Wanted: the metal screen round a plastic RJ45 housing. It must touch the metal shell of the plug on both sides, and pass that contact to the board's earth. Yearly need: 240,000.

Origin at the housing's middle, front face and the board's top, in mm. The housing is 15.8 wide, 15.7 long and 15 high; below z 2.2 its front is set back 1.8. Its mouth is 12.08 wide from z 4.05 to 11, with a keyway 6.35 wide to z 12.5 and 4.1 wide to z 14.2. Beside the mouth, centred at z 7.4, are recesses 3.2 high and 6.8 deep, making it 13.28 wide there. Underneath, recesses 0.6 deep and 2.8 wide lie at y 10 on the left and 12.2 on the right.

The plug is 11.68 wide. Jacks stand 16.6 apart. The board is 1.6 thick; earth holes are 1.2, with 1 mm of laminate between any two, neighbours' included. A steel sill ahead reaches y 1.4, z 1.5. A steel lip overhead has its underside at z 15.8 and reaches back to y 8.4.

Only 0.8 mm separates neighbouring housings, so the screen is foil: 0.2 mm brass, nickel plated, which folds tightly and solders well. It leaves 0.4 between jacks.

One blank from a progressive die wraps the front, top and sides. The rear flap and two side tabs are folded after the housing is in; the tabs turn into the recesses underneath and lock it. The face follows the set-back chin and ends in a toe 0.2 behind the sill.

A finger 2.6 wide and 5.8 long turns in from each side of the mouth. Its tip stands 5.59 from the middle, and the plug's side at 5.84 pushes it out 0.25. As a cantilever that gives about 0.7 N at 245 MPa, which hard brass takes elastically.

Four legs go into the board. Those on the right sit 2.2 further back than those on the left. In line, the neighbours' holes would lie 0.6 apart and merge; staggered, 1.08 of laminate remains.

The part in CadQuery (millimetres):

```python
"""Jack shield. In the housing's frame. The blank's rear flap and side tabs are not yet folded."""

from math import cos, radians, sin, tan
import cadquery as cq

JACK_W, JACK_H = 15.8, 15  # the shield stays 0.6 under the lip
CHIN_H, CHIN_L = 2.2, 1.8  # the underside is cut back to clear the window's sill
JACK_L = 15.7
FOIL = 0.2
SHIELD_MOUTH = [(12.5, 11.3), (6.9, 12.9), (4.6, JACK_H + FOIL)]  # width and top of each step
SHIELD_SILL = 3.8
FINGER_Z, FINGER_W, FINGER_L, FINGER_BEND = 7.4, 2.6, 5.8, 84.5
LEG_W, LEG_L, LEGS = 1, 2, {-1: (7.5, 12.5), 1: (9.7, 14.7)}  # y of the legs on each side
FLAP_W, SKIRT_Z, TOE_Z = 15, 1, 0.3  # rear flap; lower edges of the sides and of the face's toe
TAB_W, TAB_L, TAB_Z = 2.4, 1.4, 0.4  # between the legs a tab folds under the housing
TAB_Y = {side: sum(legs) / 2 for side, legs in LEGS.items()}


def bent(workplane, points, radii, t):
    """Section of a strip of thickness t along a middle line, with these inner radii."""
    points = [cq.Vector(*p) for p in points]
    ways = [(b - a).normalized() for a, b in zip(points, points[1:])]
    # ends of the straight runs, each with its direction
    stops = [(points[0], ways[0])]
    for p, u, v, r in zip(points[1:-1], ways, ways[1:], radii):
        reach = (r + t / 2) * tan(u.getAngle(v) / 2)
        stops += [(p - u * reach, u), (p + v * reach, v)]
    stops.append((points[-1], ways[-1]))
    left, right = [[(p.x - s * u.y, p.y + s * u.x) for p, u in stops] for s in (t / 2, -t / 2)]

    section = workplane.moveTo(*left[0])
    for edge in (right, left[::-1]):
        section = section.lineTo(*edge[0]).lineTo(*edge[1])
        for bend_end, run_end in zip(edge[2::2], edge[3::2]):
            section = section.tangentArcPoint(bend_end, relative=False).lineTo(*run_end)
    return section.close()


def slab(x, y, z):
    """Box between two values on each axis."""
    centre = (sum(x) / 2, sum(y) / 2, sum(z) / 2)
    return cq.Workplane("XY", origin=centre).box(*[abs(b - a) for a, b in (x, y, z)])


def span(width, centre=0):
    return centre - width / 2, centre + width / 2


SHIELD_X, SHIELD_Z = (JACK_W + FOIL) / 2, JACK_H + FOIL / 2  # middle of the foil
FLAP_FLAT, TAB_FLAT = 1 + SHIELD_Z - SKIRT_Z, SKIRT_Z - TAB_Z + TAB_L - FOIL
FACE_LINE = [(1, SHIELD_Z), (-FOIL / 2, SHIELD_Z), (-FOIL / 2, CHIN_H - FOIL), (CHIN_L - FOIL / 2, CHIN_H - FOIL), (CHIN_L - FOIL / 2, TOE_Z)]


def finger_line(side):
    """Middle line (x, y) of the finger on one side of the mouth."""
    x, y, bend = SHIELD_MOUTH[0][0] / 2, -FOIL / 2, radians(FINGER_BEND)
    return [(side * SHIELD_X, y), (side * x, y), (side * (x - FINGER_L * cos(bend)), y + FINGER_L * sin(bend))]


blank = False

rear, mouth_x = JACK_L + FOIL / 2, SHIELD_MOUTH[0][0] / 2
shield = bent(
    cq.Workplane("XZ", origin=(0, FOIL, 0)),
    [(-SHIELD_X, SKIRT_Z), (-SHIELD_X, SHIELD_Z), (SHIELD_X, SHIELD_Z), (SHIELD_X, SKIRT_Z)],
    [FOIL] * 2,
    FOIL,
).extrude(2 * FOIL - JACK_L)
shield = shield.cut(slab(span(2 * JACK_W), (0, CHIN_L), (0, CHIN_H)))

shield = shield.union(bent(cq.Workplane("YZ"), FACE_LINE, [FOIL] * 3, FOIL).extrude(FLAP_W / 2, both=True))
if blank:
    flap = slab(span(FLAP_W), (JACK_L - 1, JACK_L - 1 + FLAP_FLAT), span(FOIL, SHIELD_Z))
else:
    flap_line = [(JACK_L - 1, SHIELD_Z), (rear, SHIELD_Z), (rear, SKIRT_Z)]
    flap = bent(cq.Workplane("YZ"), flap_line, [FOIL], FOIL).extrude(FLAP_W / 2, both=True)
shield = shield.union(flap)

shield = shield.union(slab(span(JACK_W + 2 * FOIL), (-FOIL, 0), (CHIN_H + FOIL, JACK_H - FOIL)))
for width, top in SHIELD_MOUTH:
    shield = shield.cut(slab(span(width), (-FOIL, FOIL), (SHIELD_SILL, top)))

for side, legs in LEGS.items():
    for y in legs:
        shield = shield.union(slab(span(FOIL, side * SHIELD_X), span(LEG_W, y), (-LEG_L, SKIRT_Z)))
    if blank:
        tab = slab(span(FOIL, side * SHIELD_X), span(TAB_W, TAB_Y[side]), (SKIRT_Z - TAB_FLAT, SKIRT_Z))
    else:
        tab_line = [(side * SHIELD_X, SKIRT_Z), (side * SHIELD_X, TAB_Z), (side * (SHIELD_X - TAB_L), TAB_Z)]
        tab = bent(cq.Workplane("XZ", origin=(0, TAB_Y[side], 0)), tab_line, [FOIL], FOIL).extrude(TAB_W / 2, both=True)
    shield = shield.union(tab)
    # a finger folds in from each side of the mouth, and leans into the plug's way
    shield = shield.cut(slab(span(4 * FOIL, side * mouth_x), (-FOIL, 0), span(FINGER_W + 3 * FOIL, FINGER_Z)))
    finger = bent(cq.Workplane("XY", origin=(0, 0, FINGER_Z)), finger_line(side), [FOIL], FOIL).extrude(FINGER_W / 2, both=True)
    shield = shield.union(finger)

result = shield
```
